A drone's propeller has two folding blades held between two identical plates, one turned over on the other. This is that plate.

- Datum: rotor axis, x toward the blade pivots at ±45 mm.
- Blade root: 14 mm thick, 34 mm wide, round-ended about its 8 mm bush.
- Each root has a 1 mm washer on both sides, 28 mm across, and 0.6 mm for a wave washer.
- Pivot: shoulder screw, 8 mm across, shoulder 25 mm long, M6 nut.
- The motor's boss has M4 threads at (±15, ±9) and a 21 mm shaft head, 3 mm high, as a pilot.
- Each blade pulls 3.8 kN at 2,850 rpm. Folded, it must stop 92.3° from straight.
- Outdoors, 1,440 a year.

The blade's pull sets the piece. Each plate takes half of 3.8 kN. At the middle, beside the 21 mm bore, 21 mm × 5 mm of metal is left, which gives 18 MPa. That is low enough for a load that comes with every flight, in milled 7075-T6.

The plates must stand 14 + 2 + 0.6 = 16.6 mm apart. Each carries two posts, 8.3 mm high, that meet the other's. The posts end 27.5 mm from the axis, just where the flank of a folded blade arrives, so they are also its stop.

Two 5 mm plates and the gap make 26.6 mm, but the screw's shoulder is 25 mm. A spot face 0.8 mm deep at each pivot takes off the difference. The nut then locks against the shoulder, and the wave washer alone sets the blade's friction. The pivot holes are reamed.

The part in CadQuery (millimetres):

```python
"""Hub half."""

import math
import cadquery as cq

SHAFT_HEAD = 21
BLADE_PIVOT = 45
BLADE_EYE = 17
BLADE_T = 14
BLADE_PIN = 8
TOE_IN = 2.3                                # folded blades lean together
HUB_T, HUB_WAIST, HUB_POST, HUB_CORNER, WASHER_T = 5, 21, 11, 4, 1
WAVE_GAP = 0.6
BLADE_SHOULDER = 25
SPOT_D = 14
HUB_GAP = BLADE_T + 2 * WASHER_T + WAVE_GAP
SPOT_DEPTH = round(HUB_T + (HUB_GAP - BLADE_SHOULDER) / 2, 1)                     # the nut locks on the bolt's shoulder
HUB_SCREWS = [(x, y) for x in (-15, 15) for y in (-9, 9)]
CLEAR = {3: 3.4, 4: 4.5, 5: 5.5, 6: 6.6}


def sin(a):
    return math.sin(math.radians(a))


def cos(a):
    return math.cos(math.radians(a))


POST_END = BLADE_PIVOT + HUB_CORNER - (BLADE_EYE + HUB_CORNER + (BLADE_EYE - HUB_CORNER) * sin(TOE_IN)) / cos(TOE_IN)      # the folded blade rests on the post

# direction from each centre to where the straight flanks touch the arcs
nx = (HUB_WAIST - BLADE_EYE) / BLADE_PIVOT
ny = math.sqrt(1 - nx**2)
eye_x, eye_y = BLADE_PIVOT + BLADE_EYE * nx, BLADE_EYE * ny
waist_x, waist_y = HUB_WAIST * nx, HUB_WAIST * ny

plate = (
    cq.Workplane("XY")
    .moveTo(eye_x, -eye_y)
    .threePointArc((BLADE_PIVOT + BLADE_EYE, 0), (eye_x, eye_y))
    .lineTo(waist_x, waist_y)
    .threePointArc((0, HUB_WAIST), (-waist_x, waist_y))
    .lineTo(-eye_x, eye_y)
    .threePointArc((-BLADE_PIVOT - BLADE_EYE, 0), (-eye_x, -eye_y))
    .lineTo(-waist_x, -waist_y)
    .threePointArc((0, -HUB_WAIST), (waist_x, -waist_y))
    .close()
    .extrude(HUB_T)
)

posts = (
    cq.Workplane("XY", origin=(0, 0, HUB_T))
    .pushPoints([(s * (HUB_POST + POST_END) / 2, 0) for s in (-1, 1)])
    .rect(POST_END - HUB_POST, 2 * BLADE_EYE)
    .extrude(HUB_GAP / 2)
    .edges("|Z")
    .fillet(HUB_CORNER)
)

hub = (
    plate.union(posts)
    .faces("<Z")
    .workplane(origin=(0, 0, 0))
    .pushPoints(HUB_SCREWS)
    .hole(CLEAR[4])
    .pushPoints([(0, 0)])
    .hole(SHAFT_HEAD)
    .pushPoints([(-BLADE_PIVOT, 0), (BLADE_PIVOT, 0)])
    .cboreHole(BLADE_PIN, SPOT_D, SPOT_DEPTH)
)

result = hub
```
